As a winch drum turns, this slider moves along it and lays the rope side by side. Datum: the lead screw's axis, x toward the drum, y up. Three are needed a year.

- Guide rods 5 mm, at y = ±25, in pressed polymer bushes: 7.08 outside, 10 long, with a collar 5 long.
- Screw nut: 9 mm body 10 long, 22 mm flange, two M3 screws 8 mm either side of the axis.
- Three glued rope eyelets, shanks 6.95 mm and 8 long, with 8 mm flanges. The 2.4 mm rope comes from under the drum at about y = -3 and must miss screw and nut.
- Rope pull 180 N, up to 25 degrees to either side.
- A steel disc, 8 mm across, at x = -15, y = 36, on the face toward the home switch.
- The drum's flange begins at x = 32.
- Snow, grit, -30 °C.

The nut sits midway between the rods, so the screw's push does not tilt the slider toward either. I mill it from 6061 plate, 10 mm thick to match the bodies of nut and bushes.

The rope runs through a 7 mm hole at y = -12, lengthwise through the middle of the thickness. It passes under the nut with 3.9 mm of metal between the bores and leaves 1.5 mm of wall on each face. An eyelet at each end keeps the rope off the aluminium. A second hole at y = 13 takes the third eyelet.

At 25 degrees the rope pulls sideways with 180 x sin 25 = 76 N, 19 mm ahead of the rods. That twist, 1.4 N m, loads the ends of the two 15 mm bushes with about 50 N each. It costs friction, but a thicker slider would cost travel along the drum.

A narrow horn at the front rises to y = 45 and carries the switch's disc. The bush seats have lead-ins for pressing.

CAD program (build123d, mm):

```python
"""Level-wind carriage. Lays the rope on the drum; its horn trips the home switch."""

from build123d import *

LEAD = 0.5  # lead-in chamfer of the bush seats
WIND_ROD = 25
WIND_T, WIND_FRONT, WIND_BACK, WIND_LOW, WIND_HIGH = 10, -19, 13, -33, 45
WIND_BUSH = (5.15, 7, WIND_T, 11, 5)
WIND_NUT_D = 9
WIND_NUT_SCREW = 8
WIND_EYES = (-12, 13)
EYE_D = 7
X = Vector(1, 0, 0)
Z = Vector(0, 0, 1)
DOWN = (Align.CENTER, Align.CENTER, Align.MAX)


def at(x, y, z, way=Z, side=None):
    """A place whose z points along way, and whose x along side."""
    way = Vector(way)
    return Plane((x, y, z), x_dir=side or (X if abs(way.X) < 1e-6 else Z.cross(way)), z_dir=way).location


def outline(corners, plane=Plane.XY):
    """A sketch through corners (x, y) or (x, y, radius)."""
    with BuildSketch(plane) as sketch:
        Polygon(*[c[:2] for c in corners], align=None)
        for x, y, radius in (c for c in corners if len(c) > 2 and c[2]):
            fillet(sketch.vertices().sort_by_distance((x, y, 0))[0], radius)
    return sketch.sketch


def bore(diameter, depth, lead=0):
    """A hole down from each current place."""
    Cylinder(diameter / 2, depth, align=DOWN, mode=Mode.SUBTRACT)
    if lead:
        Cone(diameter / 2, diameter / 2 + lead, lead, align=DOWN, mode=Mode.SUBTRACT)


WIND_CARRIAGE = [(WIND_FRONT, WIND_LOW, 3), (WIND_BACK, WIND_LOW, 6), (WIND_BACK, WIND_ROD + 9, 6), (-9, WIND_ROD + 9, 4), (-13, WIND_HIGH, 1), (WIND_FRONT, WIND_HIGH, 1)]
WIND_EYE_HOLES = [at(WIND_FRONT, y, WIND_T / 2, -X) for y in WIND_EYES]

with BuildPart() as carriage:
    extrude(outline(WIND_CARRIAGE), WIND_T)
    with Locations(at(0, 0, WIND_T)):
        bore(WIND_NUT_D + 0.2, WIND_T)
        with GridLocations(0, 2 * WIND_ROD, 1, 2):
            bore(WIND_BUSH[1], WIND_T, LEAD)
        with GridLocations(2 * WIND_NUT_SCREW, 0, 2, 1):
            bore(3, WIND_T)
    with Locations(WIND_EYE_HOLES):
        bore(EYE_D, WIND_BACK - WIND_FRONT)

result = carriage.part
```
